- The rim of a dial indicator. It's turned by hand to set zero, and carries the window and the outer dial.
- Datum: a shoulder on the case; heights go forward from it.
- Case seat: 51.92 mm across, up to 4.8 mm high. A ring of 0.8 mm spring wire lies in it at 2.6 mm, with lobes 53.3 mm across when free. It should hold the rim on, yet let it be pulled off.
- Dial: 50.6 mm across, 0.4 mm thick, rear face at 7.1 mm, pushed forward by a light spring. It has a round tab, 1.3 mm wide, centred at 25.2 mm radius.
- Window: a slightly flexible disc, 52.3 mm across, with a 1.2 mm thick edge from 8.9 mm, pressed in from the front.
- A pointer sweeps 24.2 mm radius at 8.2 to 8.4 mm.
- A clamp presses with 150 N on the outside, at 27.5 mm radius, between 0.2 and 2.2 mm.
- At most 65 mm across; oily fingers; 50,000 a year.

Apart from one notch and the finger grip, every feature is round, so I turn it from 6063-T6 aluminium tube.

The skirt is 55 mm outside and 52 mm inside. Its 1.5 mm wall lets the clamp squeeze it onto the case. A flared mouth of 53.8 mm swallows the free wire ring, which then springs into a 52.9 mm groove. The groove's rear side is a 45 degree ramp, so a firm pull squeezes the lobes in and frees the rim.

Further forward a 45 degree cone leads the dial into a 50.8 mm bore, against a shoulder that opens to 50 mm. A round notch takes the tab.

The window snaps past a 51.8 mm lip into a groove 52.2 mm across and 1.3 mm wide, 0.1 mm tight so it doesn't rattle.

Fingers get a 57 mm band, 4.5 mm wide, with 174 serrations 0.3 mm deep.

CAD program (FreeCAD, mm):

```python
"""Bezel. z points forward along its axis; the case's shoulder, from which the heights are given, is at z = 4.4 (SEAM)."""

import FreeCAD as App
import Part
from FreeCAD import Vector
from math import cos, radians, sin, tan


def polar(r, angle):
    return r * cos(radians(angle)), r * sin(radians(angle))


SEAM = 4.4
CASE_FRONT = 8.4
SEAT_D = 52
RING_GROOVE = (6.4, 7.4)
PLATE_T = 2
PLATE_FRONT = CASE_FRONT + PLATE_T
FACE_D = 50
DIAL_T = 0.4
DIAL_D = 50.8
TAB_D = 1.5
TAB_R = 25.2
WAVE_GAP = 0.7
OUTER_DIAL_Z = PLATE_FRONT + DIAL_T + WAVE_GAP
BEZEL_D, BEZEL_TEETH, BEZEL_KNURL, BEZEL_RIM_D, BEZEL_LIP_D = 57, 174, 0.3, 54.2, 51.8
SKIRT_D, BEZEL_REAR, BEZEL_BAND, BEZEL_FRONT = 55, SEAM + 0.2, (9, 13.5), 15.3
BEZEL_GROOVE_D, BEZEL_GROOVE_W, BEZEL_LEAD_D, BEZEL_LEAD = 52.9, 1, 53.8, 1.3  # greased; the groove's rear flank is a 45 degree ramp
RING_WIRE = 0.8
RING_Z = RING_GROOVE[1] - RING_WIRE / 2
CRYSTAL_D = 52.3
CRYSTAL_SEAT_D = 50.8
CRYSTAL_Z = 13.3
CRYSTAL_T = 1.2
CRYSTAL_TIGHT, CRYSTAL_LEAD_D = 0.1, 52.6  # pressed on its rim, it bows past the lip and sits snug in its groove


def turned(profile):
    """A round piece from its (radius, z) outline."""
    points = [Vector(r, 0, z) for r, z in profile]
    face = Part.Face(Part.makePolygon(points + points[:1]))
    return face.revolve(Vector(0, 0, 0), Vector(0, 0, 1), 360)


def serrations(d, teeth, depth):
    """The corners of a straight knurl's section."""
    step = 360 / teeth
    return [polar(d / 2 - drop, (i + share) * step) for i in range(teeth) for drop, share in ((depth, 0), (0, 0.35), (0, 0.65))]


def knurled(body, d, teeth, depth):
    points = [Vector(x, y, 0) for x, y in serrations(d, teeth, depth)]
    section = Part.Face(Part.makePolygon(points + points[:1]))
    return body.common(section.extrude(Vector(0, 0, BEZEL_D)))


DIAL_FRONT, LIP_Z = OUTER_DIAL_Z + DIAL_T, CRYSTAL_Z + CRYSTAL_T + 0.1
STOCK = 0.5  # both outer cones run on past the knurl's tips, and the knurl trims them
FRONT_SLOPE = (BEZEL_FRONT - BEZEL_BAND[1]) / ((BEZEL_D - BEZEL_RIM_D) / 2)
REAR_SLOPE = 0.6 / ((BEZEL_D - SKIRT_D) / 2)
BEZEL_OUTSIDE = [(BEZEL_RIM_D / 2, BEZEL_FRONT), (BEZEL_D / 2 + STOCK, BEZEL_BAND[1] - STOCK * FRONT_SLOPE),
                 (BEZEL_D / 2 + STOCK, BEZEL_BAND[0] + STOCK * REAR_SLOPE),
                 (SKIRT_D / 2, BEZEL_BAND[0] - 0.6), (SKIRT_D / 2, BEZEL_REAR)]
BEZEL_BORE = [(BEZEL_LEAD_D / 2, BEZEL_REAR), (SEAT_D / 2, BEZEL_REAR + BEZEL_LEAD), (SEAT_D / 2, OUTER_DIAL_Z - (SEAT_D - DIAL_D) / 2),
              (DIAL_D / 2, OUTER_DIAL_Z), (DIAL_D / 2, DIAL_FRONT), (FACE_D / 2, DIAL_FRONT)]  # the second cone centres wave washer and dial
BEZEL_MOUTH = [(CRYSTAL_LEAD_D / 2, BEZEL_FRONT), (BEZEL_LIP_D / 2, LIP_Z), (BEZEL_LIP_D / 2, CRYSTAL_Z),
               (CRYSTAL_SEAT_D / 2, CRYSTAL_Z), (FACE_D / 2, DIAL_FRONT + 0.3)]
RAMP, RAMP_Z = (BEZEL_GROOVE_D - SEAT_D) / 2, RING_Z - RING_WIRE / 2 * tan(radians(45 / 2))
BEZEL_GROOVES = [(BEZEL_GROOVE_D, RAMP_Z, RAMP_Z + BEZEL_GROOVE_W), (CRYSTAL_D - CRYSTAL_TIGHT, CRYSTAL_Z, LIP_Z)]

bezel = turned(BEZEL_OUTSIDE + BEZEL_BORE + BEZEL_MOUTH[::-1])
for d, z0, z1 in BEZEL_GROOVES:
    bezel = bezel.cut(Part.makeCylinder(d / 2, z1 - z0, Vector(0, 0, z0)))
bezel = bezel.cut(Part.makeCone(SEAT_D / 2, BEZEL_GROOVE_D / 2, RAMP, Vector(0, 0, RAMP_Z - RAMP)))
bezel = bezel.cut(Part.makeCylinder(TAB_D / 2, 1, Vector(0, TAB_R, DIAL_FRONT - 1)))

result = knurled(bezel, BEZEL_D, BEZEL_TEETH, BEZEL_KNURL).removeSplitter()
Part.show(result)
```
